Design the drive wheel of a small cat toy. All heights are from its inner face, outwards, in mm.

- Shaft: steel hexagon, 3.4 across flats, standing in to 3.9, with an M2 thread in its end. The screw is 5 long with a 4.0 head.
- Tyre: a soft band moulded to a 33.7 bore and 7.5 wide. Over its first 1.0 the bore is 36.2. It wants about 3 % of stretch.
- Hub cap: a disc of 22.2, with its underside at 7.2. Three hooks, 4.5 wide and 0.95 thick with backs at radius 10.4, catch at 1.4 and end at 0.1. Their barbs stand 0.5 out from their backs, away from the axle. The hooks must be reachable from behind.
- Shell: a flat wall 0.8 behind the inner face. It ends 8.8 below the axle; from there the ball curves away, and a 2.5 mm screwdriver can reach a hook that is turned to the bottom.

Torque reaches 15 N mm. A cat or child may pull the wheel outwards with 50 N. The outer face shows. Two per toy, 400,000 a year.

The outward pull matters more than the torque. It goes from the screw head into a brass seat 1.3 mm thick at the end of the hexagon socket: along the axle, 50 N over 8.4 mm² is 6 MPa, easy for brass. The socket is 3.5 across flats and 3.9 deep, so the screw clamps the seat on the shaft's end.

A dish floor of 1.2 on a hub of 7 would be too weak. A pull along the axle would bend it to 24 MPa at the hub, but a claw or a finger pulls at one side of the rim: 50 N at 18 mm would make that about 150 MPa, and ABS yields near 40. The floor is therefore 3.0 thick, with its back at 1.5, which brings it down to 25 MPa, and lower still on the wider hub that the wheel has. The wall round the dish is 1.8 thick and leaves 1.3 between the cap's recess and the hollow; a wall of 1.3 would leave only 0.8 there.

The same pull at the rim tips the hub on the hexagon with 900 N mm. In a socket 3.5 wide and 3.9 deep that presses the ends with about 100 MPa, and the small seat under the screw can't take enough of it, so ABS would give way here too. The socket and the seat are therefore in a brass bush, which yields only above 200 MPa. It is 7 across and 5.2 long, moulded into a hub of 10 outside, and presses the ABS round it with 29 MPa. Its crossed knurl also holds the pull along the axle: 50 N over 114 mm² is 0.4 MPa. The program draws the bush and the plastic as one piece.

The tyre sits on a rim of 34.8, which stretches it by 3 %. A low lip of 36.2 at the inner edge and a flange of 36.6 at the outer one keep it from walking off.

A dish in the middle takes the cap, sunk 1.2 so that its edge is hard to pick at. Three windows in the dish's floor pass the hooks and leave their barbs open from behind.

Between dish and rim the wheel is hollow at the back. Walls mostly of 1.2 to 1.3 behind the white face save plastic and avoid sink marks on it; the thick floor lies under the cap. Two slides in the mould form the tyre's groove.

CAD program (FreeCAD, mm):

```python
"""Wheel. Its inner face is z = 0; WHEEL_AT and SHAFT_END_AT are measured from the toy's middle plane."""

import FreeCAD as App
import Part
from FreeCAD import Vector
import math

DRAFT = 1.0
RIB_DRAFT = 0.6
ROOT_R = 0.3  # inside corners of bosses and walls
LEAD_IN = 0.3
FIT = 0.1  # gap between mouldings that locate each other
CLEAR_D = 2.3
WHEEL_AT = 24.7
WHEEL_W, WHEEL_R = 8.4, 18.3
WHEEL_WALL = 1.2
RIM_R, RIM_LIP_R, RIM_LIP_W = 17.4, 18.1, 1.0
DISH_R, DISH_Z = 10.5, 1.5  # well under the cap
DISH_FLOOR = 3.0  # takes a pull at one side of the rim
BUSH_D = 7.0  # knurled brass, moulded in, with the socket and the screw's seat; drawn as one with the hub
HUB_D, HUB_SEAT = BUSH_D + 3.0, 1.3
TYRE_W = 7.5
CAP_R = 11.1
CAP_SINK = 1.2
HOOKS = 3
HOOK_W = 4.5
HOOK_T = 0.95
BARB = 0.5
HEX_AF = 3.4
SHAFT_END_AT = 28.6
ORIGIN, UP = Vector(0, 0, 0), Vector(0, 0, 1)


def slope(length, angle=DRAFT):
    return abs(length) * math.tan(math.radians(angle))


def half_section(*points, rounds=None):
    """A half section through (r, z) points, to revolve about Z. rounds: {index of a corner: radius}."""
    rounds = rounds or {}
    corners = [Vector(r, 0, z) for r, z in points]
    starts, ends, arcs = list(corners), list(corners), {}
    for i, radius in rounds.items():
        corner = corners[i]
        before = (corners[i - 1] - corner).normalize()
        after = (corners[(i + 1) % len(corners)] - corner).normalize()
        half = before.getAngle(after) / 2
        middle = corner + (before + after).normalize() * (radius / math.sin(half) - radius)
        starts[i] = corner + before * (radius / math.tan(half))
        ends[i] = corner + after * (radius / math.tan(half))
        arcs[i] = Part.Arc(starts[i], middle, ends[i]).toShape()
    edges = []
    for i in range(len(corners)):
        edges.append(Part.LineSegment(ends[i - 1], starts[i]).toShape())
        if i in arcs:
            edges.append(arcs[i])
    return Part.Face(Part.Wire(edges))


def peg(at, d, root, tip, draft=RIB_DRAFT):
    """A round boss or cored hole along Z: d across at its tip, and wider by its draft at its root."""
    base, along = Vector(*at, tip), Vector(0, 0, root - tip)
    if draft:
        return Part.makeCone(d / 2, d / 2 + slope(root - tip, draft), abs(root - tip), base, along)
    return Part.makeCylinder(d / 2, abs(root - tip), base, along)


def lead_in(at, d, mouth, inward, size=LEAD_IN):
    """A chamfer at the mouth of a bore that runs from z = mouth the way of inward."""
    return Part.makeCone(d / 2 + size, d / 2 - size, 2 * size, Vector(*at, mouth), Vector(0, 0, inward))


back, floor = WHEEL_W - WHEEL_WALL, DISH_Z + DISH_FLOOR
# the dish's wall is thicker, to leave 1.3 between the cap's recess and the hollow
rim_inside, dish_outside, ledge = RIM_R - WHEEL_WALL, DISH_R + WHEEL_WALL + 0.7, WHEEL_W - CAP_SINK
socket = SHAFT_END_AT - WHEEL_AT
wheel = half_section(
    (0, 0), (HUB_D / 2, 0), (HUB_D / 2 + FIT, DISH_Z), (dish_outside - slope(back), DISH_Z), (dish_outside, back),
    (rim_inside, back), (rim_inside + slope(back), 0), (RIM_LIP_R, 0), (RIM_LIP_R, RIM_LIP_W), (RIM_R, RIM_LIP_W),
    (RIM_R, TYRE_W), (WHEEL_R, TYRE_W), (WHEEL_R, WHEEL_W), (CAP_R + 2 * FIT, WHEEL_W), (CAP_R + FIT, ledge),
    (DISH_R + slope(ledge), ledge), (DISH_R, floor), (HUB_D / 2 + FIT, floor), (HUB_D / 2, socket + HUB_SEAT), (0, socket + HUB_SEAT),
    rounds={2: ROOT_R, 4: 0.6, 5: 0.6, 7: 0.4, 12: 0.5, 17: ROOT_R}).revolve(ORIGIN, UP, 360)

# hexagon socket and screw hole for the shaft, in the bush
hex_r = (HEX_AF + FIT) / 2 / math.cos(math.radians(30))
corners = [Vector(hex_r * math.cos(math.radians(60 * k)), hex_r * math.sin(math.radians(60 * k)), 0) for k in range(6)]
hexagon = Part.Face(Part.makePolygon(corners + corners[:1]))
wheel = wheel.cut(hexagon.extrude(Vector(0, 0, socket)))
wheel = wheel.cut(lead_in((0, 0), HEX_AF + 0.4, 0, 1))
wheel = wheel.cut(peg((0, 0), CLEAR_D, socket, socket + HUB_SEAT, 0))

# windows for the cap's hooks
window = half_section((DISH_R - HOOK_T - 2 * BARB, DISH_Z), (DISH_R, DISH_Z), (DISH_R, floor), (DISH_R - HOOK_T - 2 * BARB, floor))
span = math.degrees((HOOK_W + 1) / DISH_R)
for k in range(HOOKS):
    wheel = wheel.cut(window.rotated(ORIGIN, UP, 90 + 360 * k / HOOKS - span / 2).revolve(ORIGIN, UP, span))

result = wheel
Part.show(result)
```
